A compression spring snaps a switch over dead centre, and its fixed end needs a support that follows the spring's direction as this swings through 35 degrees. The support turns on an 8 mm shoulder with 3.3 mm under its head, flat against a steel plate; the spring, 22 mm outside with 3.6 mm wire, passes over that pivot with its axis 19.4 mm above the support's underside, must bear 14 mm beyond the pivot, and pushes with up to 577 N. A flat rod, 13 mm wide and 3 mm thick, runs along the spring's axis and must slide on past the support. We need 2,000 a year, good for 10,000 operations.

If the spring's end were fixed, the swing would bend the coil sideways. This seat rocks on its pivot instead, so the spring always bears square.

It is an L of 3 mm S355, laser cut and bent. The flat part has an 8.3 mm hole and turns under the pivot's head with 0.3 mm of play. The upright part is 40 mm wide and 30 mm high, with its inner face 14 mm beyond the pivot.

The rod passes through a notch, open at the top so that the rod can be laid in from above. It is 13.6 mm wide, 0.3 mm more than the rod on each side, and narrower than the spring's 14.8 mm bore, so the end coil bears on both sides of it. Its floor lies 17.6 mm up, 0.3 mm under the rod.

The spring bends the upright part at its foot: 577 N x 17.9 mm = 10.3 Nm on 60 mm³, or 172 MPa against 355 at yield.

CAD program (FreeCAD, mm):

```python
"""Spring seat. It rocks on its rivet, so that the spring always bears square; the rod slides in the notch."""

from math import sqrt
import FreeCAD as App
import Part
from FreeCAD import Vector

SHEET, PLATE = 1.5, 3  # thickness of the enclosure's sheet; of the seat and the steel plate under it
PLAY = 0.3
HINGE_T = 1.1
WALL = SHEET + HINGE_T  # this and all names in _X are heights along the pivot's axis, from the enclosure's outside
PLATE_X = WALL + SHEET
LINK_X = PLATE_X + PLATE + 0.1  # the seat's underside, 0.1 above the steel plate
CAM_X = 20
CAM_T = 5
SEAT_TAB = 14
SEAT_W = 40
ROD_W = 13
RIVET_SHOULDER = (8, 3.3)
PIVOT_HOLE = RIVET_SHOULDER[0] + PLAY
ROD_X = CAM_X + CAM_T + 0.1


def bent_plate(start, bend, wide, high, t, r):
    """A sheet on z = 0 with a flange that turns up from it; the bend begins at x = bend; r: the inside radius."""
    def point(x, z):
        return Vector(x, -wide / 2, z)

    def on_bend(radius):
        return point(bend + radius / sqrt(2), r + t - radius / sqrt(2))

    outer = r + t
    section = Part.Wire([
        Part.makeLine(point(start, 0), point(bend, 0)),
        Part.Arc(point(bend, 0), on_bend(outer), point(bend + outer, outer)).toShape(),
        Part.makeLine(point(bend + outer, outer), point(bend + outer, high)),
        Part.makeLine(point(bend + outer, high), point(bend + r, high)),
        Part.makeLine(point(bend + r, high), point(bend + r, outer)),
        Part.Arc(point(bend + r, outer), on_bend(r), point(bend, t)).toShape(),
        Part.makeLine(point(bend, t), point(start, t)),
        Part.makeLine(point(start, t), point(start, 0)),
    ])
    return Part.Face(section).extrude(Vector(0, wide, 0))


seat = bent_plate(-22, SEAT_TAB - PLATE, SEAT_W, 30, PLATE, PLATE)
corners = [
    e for e in seat.Edges
    if abs(e.CenterOfMass.x + 22) < 0.01 and abs(abs(e.CenterOfMass.y) - SEAT_W / 2) < 0.01
]
seat = seat.makeFillet(10, corners)
seat = seat.cut(Part.makeCylinder(PIVOT_HOLE / 2, PLATE + 2, Vector(0, 0, -1)))

notch_w = ROD_W + 2 * PLAY
notch = Part.makeBox(
    3 * PLATE, notch_w, 20,
    Vector(SEAT_TAB - 1.5 * PLATE, -notch_w / 2, ROD_X - LINK_X - PLAY),
)
seat = seat.cut(notch)

result = seat
Part.show(result)
```
